This part couples the end of a double roller chain to the toe of a drum pedal's footboard. Datum: the toe pin's axis at the pedal's middle; "up" is along the chain.

- Toe pin: 4 mm, held in the board on both sides.
- Chain pin: 2.3 mm, parallel to the toe pin, with riveted heads 4 mm across and 1 mm high outside this part.
- The chain's last links fill 5.55 mm either side of the middle and 2.95 mm round the chain pin. The next plates begin 3.75 mm above that pin.
- The board's notch is 16 mm wide up to 4.3 mm above the datum and 20.5 mm wide beyond. Its rear wall is 10 mm behind the datum; the front is open.
- Pull: up to 300 N, with the part leaning from 3 degrees back to 20 degrees forward of square to the board.
- It must not let the chain twist in the notch.
- Yearly need: 30,000.

A U of 2 mm DC01 steel straddles both chain rows and pulls them evenly. It is stamped and bent, then both pairs of holes are drilled in line, since holes punched in the flat would shift with the bend. The finish is black.

The cheeks are 11.4 mm apart inside, 0.15 mm clear of the links on each side. Outside they measure 15.4 mm, so the 16 mm notch guides them.

The holes are 7 mm apart. That lifts the chain pin 2.7 mm above the narrow part of the notch when the part stands square to the board, and 7 × cos 20° - 4.3 = 2.3 mm when it leans 20 degrees forward, so its 2 mm head radius clears the step by 0.3 mm at the least. The cheeks end 3.3 mm past the chain pin, short of the next plates at 3.75 mm.

Each cheek takes 150 N, which is 150 / (2.3 × 2) = 33 MPa at the small hole. At least 2.1 mm of metal is left round every hole. The free corners are rounded to 3.5 mm.

The model, in CadQuery:

```python
"""Toe link. The toe pin's axis lies at y = 0, z = 5.7; +y is up along the chain and +z faces the pedal's front."""

import cadquery as cq

TOE_PIN_HOLE = 4.1
CHAIN_PIN_HOLE = 2.35
TOE_LINK_W, TOE_LINK_T, TOE_LINK_R = 15.4, 2, 1  # its cheeks lie where the chain's outer plates would
TOE_LINK_PITCH, TOE_LINK_BACK, TOE_LINK_END, TOE_LINK_TOP = 7, 5.7, 4.3, 3.3


def channel(width, t, r, rear, front, height):
    """A strip bent to a U: its back lies on z = 0 and runs along y."""
    outside = (
        cq.Workplane("XY", origin=(0, rear, 0))
        .box(width, front - rear, height, centered=(True, False, False))
        .edges("|Y and <Z")
        .fillet(r + t)
    )
    inside = (
        cq.Workplane("XY", origin=(0, rear, t))
        .box(width - 2 * t, front - rear, height - t, centered=(True, False, False))
        .edges("|Y and <Z")
        .fillet(r)
    )
    return outside.cut(inside)


TOE_LINK = TOE_LINK_W, TOE_LINK_T, TOE_LINK_R, -TOE_LINK_END, TOE_LINK_PITCH + TOE_LINK_TOP, TOE_LINK_BACK + TOE_LINK_END

pin_holes = (
    cq.Workplane("YZ")
    .moveTo(0, TOE_LINK_BACK)
    .circle(TOE_PIN_HOLE / 2)
    .moveTo(TOE_LINK_PITCH, TOE_LINK_BACK)
    .circle(CHAIN_PIN_HOLE / 2)
    .extrude(TOE_LINK_W / 2, both=True)
)

link = channel(*TOE_LINK).edges("|X and >Z").fillet(3.5).cut(pin_holes)

result = link
```
